A robotic little finger needs a cover on the palm side of its first link, over a moving cord and two adjusting screws. Set x = 0 at the knuckle axis, y across and z toward the palm. The link's top face is at z = 5.5, with a half-width of 9.2 mm that narrows to 8 mm from about x = 12 to 16. It has a pocket from x = 12.5 to 20, 12.4 mm wide, down to a web between z = 3.7 and 2.5; a 1.8 mm hole passes the web at (17.9, -4.1). The adjusting screws' 3 mm heads stand at (15.5, -1) and (15.5, 3.4), with tops at z = 5.3, and must not back out when the cord is slack. The 1 mm cord runs along x at y = 1.2, z = 6.5. The next joint's hubs have a 7 mm radius about x = 29. Ten a year, handled daily.

Ten crowned covers a year suit resin printing, with the supports on the hidden side. The cover follows the link's outline from x = 8.8 to 22.3, clear of the next joint, and is 2.9 mm thick in the middle. Its top edges have a radius of 0.5 mm all round, made after the crown. The crown meets the sides at z = 6.9 to 7.2, so a 0.9 mm rounding made before it, which reaches down only to z = 7.5, would be cut away there and leave both long edges sharp.

A key 1.2 mm deep drops into the link's pocket with 0.2 mm of play and locates the cover, so one screw is enough. That is a 1.6 mm tapping screw from below, through the web into a boss with a 1.25 mm pilot hole. The palm side stays free of screw heads.

Over the adjusting screws a recess ends at z = 5.5, only 0.2 mm above their heads, so they can't rise out of the web. It doesn't stop them from turning in the loose shoe that they hold under the web; threadlocker has to do that. The cord runs in a channel 1.8 mm wide that reaches z = 7.3. This leaves 0.3 mm over the cord and about 1 mm of roof. A 2 mm slot opens the knuckle end.

The part in CadQuery (millimetres):

```python
"""Short proximal cover."""

import cadquery as cq

BUSH_L = 2.4
LINK_H = 5.5
LINK_START = 8.8
PIP_IN = 5.6
PIP_OUT = PIP_IN + BUSH_L
WEB_LOW, WEB_TOP, POCKET_W, POCKET_START, POCKET_END = 2.5, 3.7, 6.2, 12.5, 9
COVER_TOP, COVER_SCREW_Y = 8.4, -4.1
CORD_R = 6.5
CORD_Y = 1.2
SHOE_SCREW = 2.2
SCREW_HEAD = 3
length = 29  # the little finger's proximal link

end = length - 6.7
shoe_x = max(length / 2, POCKET_START + 3)
cover_screw_x = min(shoe_x + 4, length - POCKET_END - 2.1)

half_plan = [(LINK_START, 9.2), (0.36 * length + 2, 9.2), (0.36 * length + 6, PIP_OUT), (end, PIP_OUT)]
plan = half_plan + [(x, -y) for x, y in reversed(half_plan)]

crown = (
    cq.Workplane("YZ")
    .polyline([(-9.6, 0), (9.6, 0), (9.6, COVER_TOP - 1.6), (4, COVER_TOP - 0.05), (-4, COVER_TOP - 0.05), (-9.6, COVER_TOP - 1.6)])
    .close()
    .extrude(length)
    .edges("|X").edges(">Z").fillet(16)
)

cover = (
    cq.Workplane("XY", origin=(0, 0, LINK_H))
    .polyline(plan).close()
    .extrude(COVER_TOP - LINK_H)
    .edges("|Z").edges("not (<X or >X)").fillet(3)
    .edges("|Z").edges("<X or >X").fillet(1)
    .intersect(crown)
)
# After the crown, which would cut it away along the sides: from one side's top edge the rounding runs on round the whole top
cover = cover.faces(">Y").edges(">Z").fillet(0.5)

pocket_start, pocket_end = POCKET_START + 0.2, length - POCKET_END - 0.2
plug = (
    cq.Workplane("XY", origin=((pocket_start + pocket_end) / 2, 0, LINK_H - 1.2))
    .rect(pocket_end - pocket_start, 2 * (POCKET_W - 0.2))
    .extrude(1.2)
    .edges("|Z").fillet(2)
)
boss = (
    cq.Workplane("XY", origin=(cover_screw_x, COVER_SCREW_Y, WEB_TOP))
    .circle(3.7 / 2)
    .extrude(LINK_H - WEB_TOP)
)
cover = cover.union(plug).union(boss)

r = SCREW_HEAD / 2 + 0.2  # a recess keeps the tensioner's screws down while the cord is slack
recess = (
    cq.Workplane("XY", origin=(shoe_x, CORD_Y, 0))
    .slot2D(2 * (SHOE_SCREW + r), 2 * r, 90)
    .extrude(LINK_H)
)
cord = (
    cq.Workplane("XY", origin=(0, CORD_Y, 0))
    .box(2 * length, 1.8, CORD_R + 0.8, centered=(True, True, False))
)
screw_hole = (
    cq.Workplane("XY", origin=(cover_screw_x, COVER_SCREW_Y, WEB_LOW))
    .circle(1.25 / 2)
    .extrude(4.6)
)
slot = (
    cq.Workplane("XY", origin=(LINK_START + 0.7, 0, 0))
    .slot2D(5.4, 2)
    .extrude(COVER_TOP + 1)
)

result = cover.cut(recess).cut(cord).cut(screw_hole).cut(slot)
```
